One M5 screw locks the electronics head of a car-charging post, and this part, fixed to the inside of the post's back wall, must catch that screw so that a 300 N heave doesn't lift the head out. Depths count forward from the wall, and heights from the screw's axis where it is 50 mm from the wall: the screw leaves a 13 mm boss on the head at 55 mm, rises 10° toward the rear and ends at 43 mm. Two upright ribs stand 12 mm out from the wall, with 28 mm between them, centred on the screw. A shelf lies at a height of 4 mm, from 12 to 42 mm deep, and the supply wires rise to it from below on the left; the post stands outdoors, and 4,000 are made a year.

The catch has to stand about 50 mm off the wall and resist an upward force at its far end. A channel folded from 2.5 mm galvanised sheet does this with its web on edge, 58 mm high: 300 × 51 / 1,400 mm³ = 11 MPa in bending. The hole's offset adds 300 × 10.75 / 121 mm³ = 27 MPa of shear.

The front flange stands 52 mm out, so it clears the head's boss by almost 2 mm, and the screw still reaches about 9 mm past its face. The 8 mm hole allows for the 10° slope and some error in height.

The channel stops 12 mm below the hole and leaves the space under the shelf to the wires. Only a tab rises to the hole, in front of the shelf. At 22 mm wide, the channel fits between the wall's ribs with 4 mm to spare on the left and 2 mm on the right. Two clinch nuts, 40 mm apart in the rear flange, take M5 screws from outside the wall. Laser-cut and folded, it needs no special tool.

The model, in build123d:

```python
"""Head keeper. Channel that stands on edge on the shell's back; the security screw enters the hole in the tab of its front flange."""

from build123d import *

DRAFT = 1
CLINCH_HOLE = {4: 5.4, 5: 6.4}
KEEPER_T, KEEPER_D, KEEPER_XS, KEEPER_ZS, KEEPER_SCREWS = 2.5, 52, (-10, 12), (-70, -12), [(-2, z) for z in (-21, -61)]  # about its hole
KEEPER_HOLE, KEEPER_TAB_X, KEEPER_TAB_Z = 8, 6.7, 9
FACING_FRONT = Rot(90, 0, 0)


def block(x0, x1, y0, y1, z0, z1, mode=Mode.ADD):
    with Locations(((x0 + x1) / 2, (y0 + y1) / 2, (z0 + z1) / 2)):
        Box(abs(x1 - x0), abs(y1 - y0), abs(z1 - z0), mode=mode)


def rounds(places, z0, z1, d, mode=Mode.ADD):
    with Locations(*[(p if isinstance(p, Location) else Pos(*p)) * Pos(0, 0, (z0 + z1) / 2) for p in places]):
        Cylinder(d / 2, abs(z1 - z0), mode=mode)


def holes(places, z0, z1, d):
    rounds(places, z0, z1, d, Mode.SUBTRACT)


def drawn(sketch, root, tip, draft=DRAFT, mode=Mode.ADD, on=Plane.XY):
    """Extrudes a sketch from root to tip, narrowing toward the tip."""
    plane = on.offset(root)
    extrude(plane * sketch, abs(tip - root), dir=plane.z_dir * (1 if tip > root else -1), taper=draft, mode=mode)


def strip(points, t, r):
    """Section of bent sheet along its middle line; r is the inside radius."""
    with BuildSketch() as sketch:
        with BuildLine():
            FilletPolyline(*points, radius=r + t / 2)
        trace(line_width=t)
    return sketch.sketch


def keeper_path():
    (edge, back), t = KEEPER_XS, KEEPER_T
    return [(edge, -t / 2), (back - t / 2, -t / 2), (back - t / 2, t / 2 - KEEPER_D), (edge, t / 2 - KEEPER_D)]


with BuildPart() as keeper:
    drawn(strip(keeper_path(), KEEPER_T, KEEPER_T), *KEEPER_ZS, 0)
    block(KEEPER_XS[0], KEEPER_TAB_X, -KEEPER_D, KEEPER_T - KEEPER_D, KEEPER_ZS[1], KEEPER_TAB_Z)
    holes([Pos(x, 0, z) * FACING_FRONT for x, z in KEEPER_SCREWS], 0, KEEPER_T, CLINCH_HOLE[5])
    holes([FACING_FRONT], KEEPER_D - KEEPER_T, KEEPER_D, KEEPER_HOLE)

result = keeper.part
```
